A drive wheel on two 6001 bearings, with a 2 mm spacer between them, is pushed 5.5 mm forward by a solenoid to engage and drawn back by a spring, and the axle that carries it slides without turning in a brass barrel. From the motor plate's rear face, with the wheel drawn back, the bearings lie 9.3 to 27.3 ahead; the barrel's bore is 15 from 8.5 ahead to 4 behind, 18.5 to 14 behind, and 20 beyond, where the step at 14 must stop the stroke. The spring, 15.8 inside, reaches from 4 to 19.5 behind, and the solenoid's rod waits at 24.5 behind and pushes with 25 N. If the drive jams, the wheel's pin takes 2.3 kN at 25 ahead of the bearings' rear face and its teeth 1.5 kN at 12; 500 axles are needed a year.

Bending decides the material. In a jam the moment at the bearings' shoulder is 2.3 x 25 + 1.5 x 12 = 75.5 N m. On the 12 mm journal that is about 445 MPa, too much for plain mild steel. Quenched and tempered 42CrMo4 yields well above it.

The axle has three steps. A head 19.96 across and 5 long slides in the 20 bore, takes the solenoid's push and the spring, and meets the barrel's step after 5.5. The shank, 14.96 across, slides in the front bore. Together these two guides keep the overhung wheel from tilting. Both have 0.04 play, so head and shank are turned in one chucking to run true with each other.

The 12 mm journal carries the bearings against the shank's shoulder. An E-clip in an 8 mm groove holds them in front; it only has to pull the wheel back with the light spring, so the deep groove does no harm there.

The part in CadQuery (millimetres):

```python
"""Wheel axle. It slides in the barrel on its shank and on its head, which the solenoid presses against a step."""

import cadquery as cq

PLATE_3_16 = 4.76
E_CLIP, CLIP_PLAY = {6: (12, 0.7), 8: (16, 1)}, 0.05  # DIN 6799 by its groove: across, thick
POLE_PITCH = 65
LEFT_PLATE = -POLE_PITCH / 2
BEARING = (12, 28, 8)  # 6001
WHEEL_X = LEFT_PLATE - 1
BEARINGS_L = 18
GEAR_ROOM = 29
MOTOR_FACE = LEFT_PLATE - GEAR_ROOM
MOTOR_PLATE = MOTOR_FACE - PLATE_3_16
COUPLING_TRAVEL = 5.5
WHEEL_OUT = WHEEL_X - COUPLING_TRAVEL - MOTOR_PLATE
AXLE_BORE, SPRING_BORE, HEAD_BORE = (15, -4), (18.5, -14), (20, -26)  # in the barrel: across, rear end
AXLE_PLAY, AXLE_HEAD_L, AXLE_TIP, AXLE_CLIP = 0.04, 5, 3, 8
AXLE_HEAD = SPRING_BORE[1] - COUPLING_TRAVEL
AXLE_END = AXLE_HEAD - AXLE_HEAD_L
AXLE_STEPS = [(HEAD_BORE[0] - AXLE_PLAY, AXLE_HEAD), (AXLE_BORE[0] - AXLE_PLAY, WHEEL_OUT - BEARINGS_L), (BEARING[0], WHEEL_OUT + AXLE_TIP)]


def stepped(steps, start=0, edge=0.5):
    """Turns a shaft along Z from (diameter, z where it ends), with both ends chamfered."""
    d, z = steps[0]
    shaft = cq.Workplane("XY", origin=(0, 0, start)).circle(d / 2).extrude(z - start)
    for d, end in steps[1:]:
        shaft = shaft.faces(">Z").workplane().circle(d / 2).extrude(end - z)
        z = end
    return shaft.faces("<Z or >Z").edges().chamfer(edge)


def clip_groove(groove, start):
    across, thick = E_CLIP[groove]
    return (
        cq.Workplane("XY", origin=(0, 0, start))
        .circle(across / 2)
        .circle(groove / 2)
        .extrude(thick + CLIP_PLAY)
    )


result = stepped(AXLE_STEPS, AXLE_END).cut(clip_groove(AXLE_CLIP, WHEEL_OUT))
```
